We need the pivot for the pawl that keeps a wound gramophone spring from running back. It stands on the outer face of an aluminium frame plate, 10 mm thick, whose hole will be reamed to 6 mm. The pawl is 5 mm thick, has a 6.2 mm hole and must swing freely, because it drops into the ratchet by its own weight. It goes on together with the stud. A gear passes in front, its face 11.3 mm out from the plate. The spring's 3.6 N m act on the ratchet at a radius of 15 mm, so the pawl pushes the stud sideways with 240 N; count on twice that when somebody lets go of the crank. It must not work loose over years of winding. One per machine, 200 machines a year.

A plain pin with a head, turned from 42CrMo4 and pressed right through the plate. A screwed stud would put a thread root where the bending is greatest, and could turn loose.

The shank is 6.03 mm, for a press fit in the 6 mm hole and 0.17 mm of clearance in the pawl. It fills the plate's 10 mm and stands out 6 mm, so the 5 mm pawl has 1 mm of side play. The head is 9 mm across and 2 mm thick, and ends 8 mm from the plate, well behind the gear.

With the pawl against the head, its middle is 3.5 mm from the plate, and the doubled load of 480 N bends the shank with 1680 N mm, or 78 MPa.

The pin is turned shank first, with a rounded end that leads into the hole, and parted off behind the head.

The part in FreeCAD (millimetres):

```python
"""Pawl stud. Pressed right through the cheek, so that no thread carries the spring."""

import FreeCAD as App
import Part
from FreeCAD import Vector

CHEEK_T = 10
RATCHET_T = 5
PAWL_STUD_D, PAWL_STUD_HEAD = 6, 9

r, neck = PAWL_STUD_D / 2 + 0.014, RATCHET_T + 1
stud = Part.makeCylinder(r, CHEEK_T + neck, Vector(0, 0, -CHEEK_T))
stud = stud.makeFillet(0.6, [e for e in stud.Edges if e.BoundBox.ZMax < 0])
head = Part.makeCylinder(PAWL_STUD_HEAD / 2, 2, Vector(0, 0, neck))
stud = stud.fuse(head).removeSplitter()

result = stud
Part.show(result)
```
